A gyroscope's rotor is a stack of seven polycarbonate discs, 8.4 mm thick in all with a 15 mm bore, clamped against a hub's 26 mm flange by an M6 nut; this part goes between the nut and the discs. The hub's spigot is 14.95 mm across and stands 0.6 mm out of a full stack, more if the discs run thin, and an M6 stud continues from it. The rotor turns at 4,000 rpm, so the part must run true, the clamp is about 500 N, and five are needed a year.

The spigot stands proud of the discs, so a flat washer would land on it and leave them loose. This one has a recess 15 mm across and 1.6 mm deep. The spigot enters it by 0.6 mm, which leaves 1 mm of travel to clamp a thin stack. The same recess centres the washer on the spigot, and the 6.4 mm hole only clears the stud.

The outside is 26 mm, to match the hub's flange, so the discs are gripped between equal rings and don't dish. The ring's area is 354 mm², and 500 N presses the plastic with 1.4 MPa.

At 3.5 mm thick, 1.9 mm is left under the recess. The nut's edge lies 2.5 mm inside the recess's, so its force bends that floor with about 500 × 2.5 / 28 mm³ = 45 MPa, which is low for aluminium.

I turn it from aluminium bar, with outside, recess and hole in one chucking before parting off. They are then concentric, and it adds no imbalance to speak of.

The model, in OpenSCAD:

```openscad
// Rotor washer. Centred on the hub's spigot, which stands through the discs into its recess.

$fn = 96;

DISC_BORE = 15;
FLANGE_D = 26;
ROTOR_WASHER_T = 3.5;
WASHER_RECESS = 1.6;
STUB_CLEAR = 6.4;
eps = 0.01;

module washer() {
    difference() {
        cylinder(d = FLANGE_D, h = ROTOR_WASHER_T);
        translate([0, 0, -eps])
            cylinder(d = STUB_CLEAR, h = ROTOR_WASHER_T + 2 * eps);
        translate([0, 0, ROTOR_WASHER_T - WASHER_RECESS])
            cylinder(d = DISC_BORE, h = WASHER_RECESS + eps);
    }
}

washer();
```
